Seal a porcelain flange to a steel transformer cover. All diameters share the bushing's axis.

The cover's hole is 74 to 78 mm. The porcelain tail that passes through it is 68 mm, and the flange above is 108 mm; both can fire out 3% larger or smaller, and the flange's face is not perfectly flat. Four M10 studs stand on a 123 mm circle and must not be touched. Together they press the joint with 30 kN. A sideways pull on the line adds a moment of 250 Nm.

Hot mineral oil is on the inside, rain and frost on the outside. The seal is replaced whenever the porcelain is. 20,000 a year, plus spares.

Nitrile rubber stands mineral oil, and a flat ring can be die cut from sheet, which is also the cheapest way to supply spares.

The bore is 69 mm, so the ring slips over a nominal tail and is centred by it; the largest tails stretch it slightly. The outside is 106 mm, which leaves 3.5 mm to the studs all round.

On the widest hole, 78 mm, 14 mm of rubber still bears on the cover. The 30 kN then presses with about 7.4 MPa, and the line's moment takes off about 3 MPa at one edge, so the joint stays shut.

The sheet is 4 mm thick. I expect it to squeeze by about a fifth, to 3.2 mm, which takes up the unevenness of the fired face. That squeeze is to be confirmed on a steel cover.

CAD program (build123d, mm):

```python
"""Flange gasket."""

from build123d import *

GASKET_D, GASKET_T = 106, 4
GASKET_BORE = 69
BASE = (Align.CENTER, Align.CENTER, Align.MIN)
bore = GASKET_BORE
outside = GASKET_D
height = GASKET_T

with BuildPart() as ring:
    Cylinder(outside / 2, height, align=BASE)
    Hole(bore / 2)

result = ring.part
```
